Each end of a 500 A fuse plugs into a sprung jaw through one contact, which you are to design. The jaw takes a blade 6 ±0.2 mm thick and at least 32 mm high, pushed in edge first.

Measure lengths from the fuse's middle. The outer end is at 75 mm. The inner end stands at 29 mm, on the floor of a socket 2.9 mm deep in a copper foot. The socket is 32.1 x 6.1 mm with full-round ends, and the joint there must carry the whole current. An end plate surrounds the blade just outside the foot.

When the fuse is drawn, the jaw drags on the blade with 200 N along its height; assume the worst, at the outer end. The contact stays in place for 20 years in indoor air. We build 120,000 a year.

Current and jaw fix most of this part, so the aim is to machine as little as possible. Round-edged ETP copper bar, 32 x 6 mm, is a stock section whose shape already suits the socket. Its usual width tolerance, over ±0.1 mm, does not: the bar must be ordered drawn to 32.00 to 32.08 mm, since the jaw needs 32 mm and the socket is 32.1 mm. It is sawn to 46 mm, and only the entry edge is milled.

That edge is tapered 30 degrees a side over the last 3.5 mm, so that it spreads the jaws instead of butting against them. The taper also leaves an opening beside the blade in the full-round socket, where flux can escape during brazing.

The section is about 180 mm², or 2.8 A/mm². A 200 N drag at the tip, 43 mm above the foot, bends it across its height at about 10 MPa, which even copper softened by brazing can take. Silver plating, put on after brazing, keeps the contact face sound in the jaw.

CAD program (OpenSCAD, mm):

```openscad
// Contact blade, standing on its inner end: z = 0 here is 29 mm from the fuse's middle.

$fn = 96;

BLADE_W = 32;
BLADE_T = 6;
BLADE_L = 46;
ENTRY_ANGLE = 30;  // lead-in for the jaws
ENTRY_LAND = 2;
ENTRY_L = (BLADE_T - ENTRY_LAND) / 2 / tan(ENTRY_ANGLE);

// Round-edged bar with its entry edge tapered.
module blade_section(play = 0) {
    side = BLADE_T / 2 + play;
    edge = BLADE_W / 2 + play;
    intersection() {
        hull()
            for (y = [-1, 1])
                translate([0, y * (edge - side)])
                    circle(r = side);
        polygon([
            [side, -edge],
            [side, edge - ENTRY_L],
            [ENTRY_LAND / 2 + play, edge],
            [-ENTRY_LAND / 2 - play, edge],
            [-side, edge - ENTRY_L],
            [-side, -edge]
        ]);
    }
}

linear_extrude(height = BLADE_L)
    blade_section();
```
